The post carries a toy's dish antenna above the deck, and a child plugs it in.

- Foot: a stud 5.4 mm across with a 3.2 mm hole, which runs 3.4 mm through stud and deck and is open below. The stud's top is the datum.
- Dish: its jaws pinch a 3.6 mm ball and stand 2.8 mm apart. They need the ball 46.7 mm up and 1.9 mm behind the stud's axis, held from below, and must be able to swing round and tip up.
- Behind the post a tilting panel sweeps to within 3.2 mm of the stud's axis, about 27 mm up.
- A finger may push the ball sideways with 15 N. The post may give way, but must not snap.
- Indoor and dry outdoor use.
- Yearly need: 60,000.

The panel leaves only 3.2 mm behind the axis, so the post must be slim: 4 mm at the foot and 3.4 mm near the top. At that size 15 N on the ball gives about 15 × 45 = 680 N·mm, over 100 MPa at the foot, and more where the post is cored or enters its hole. No cheap unfilled plastic carries that, so I choose PP, which bends and can be straightened.

Above the shaft, a 2.2 mm neck leans back to the ball. It is thinner than the 2.8 mm between the jaws, so the dish can tip over it.

The post is injection moulded in two plates, parted along the plane in which the neck bends. A groove on each side leaves a 1.2 mm web in the lower shaft and keeps the thick part from sinking. The foot is a hexagonal peg, 3.3 mm long, whose corners crush by 0.1 mm in the round hole.

The model, in CadQuery:

```python
"""Antenna post."""

import cadquery as cq

SIDES = (-1, 1)  # left, right
SOCKET = 3.2  # the stud's hole
CRUSH = 0.1
PEG_L = 3.3
LEAD_IN = 0.3
POST_SECTION = [(2.15, 0), (2.15, 1), (2, 1.3), (1.7, 33), (1.3, 35.5), (0, 35.5)]
POST_GROOVE = (1.2, 4, 27)
BALL_D, BALL_AT, NECK_D = 3.6, (-1.9, 46.7), 2.2


def turned(points):
    """A profile of radius and height, revolved about Z."""
    return cq.Workplane("XZ").polyline(points).close().revolve(360, (0, 0, 0), (0, 1, 0))


def tube(points, diameter, bend):
    """A round bar along a path in the YZ plane, starting upwards."""
    path = cq.Wire.makePolygon([cq.Vector(0, y, z) for y, z in points])
    path = path.fillet(bend)
    return cq.Workplane("XY", origin=(0, *points[0])).circle(diameter / 2).sweep(path)


def peg(length=PEG_L, socket=SOCKET):
    """A plug-in peg with its lead-in: a hexagon whose corners crush in the round socket. Its root reaches into the piece."""
    r = socket / 2
    pin = cq.Workplane("XY", origin=(0, 0, 0.4)).polygon(6, 2 * (r + CRUSH)).extrude(-(length + 0.4))
    nose = [(0, 0.4), (r + LEAD_IN, 0.4), (r + LEAD_IN, -length + 2 * LEAD_IN), (r - LEAD_IN, -length), (0, -length)]
    return pin.intersect(turned(nose))


top, (offset, height) = POST_SECTION[-1][1], BALL_AT
post = turned([(0, 0), *POST_SECTION])
post = post.union(tube([(0, top - 1), (0, top + 1.5), (offset, top + 5.5), (offset, height)], NECK_D, 3))
ball = cq.Workplane("XY").sphere(BALL_D / 2).rotate((0, 0, 0), (0, 0, 1), 45)
post = post.union(ball.translate((0, offset, height)))

width, bottom, end = POST_GROOVE
for s in SIDES:
    groove = (
        cq.Workplane("YZ", origin=(s * 0.6, 0, (bottom + end) / 2))
        .rect(width, end - bottom)
        .extrude(s * 2)
        .edges("|X")
        .fillet(0.5)
    )
    post = post.cut(groove)

result = post.union(peg())
```
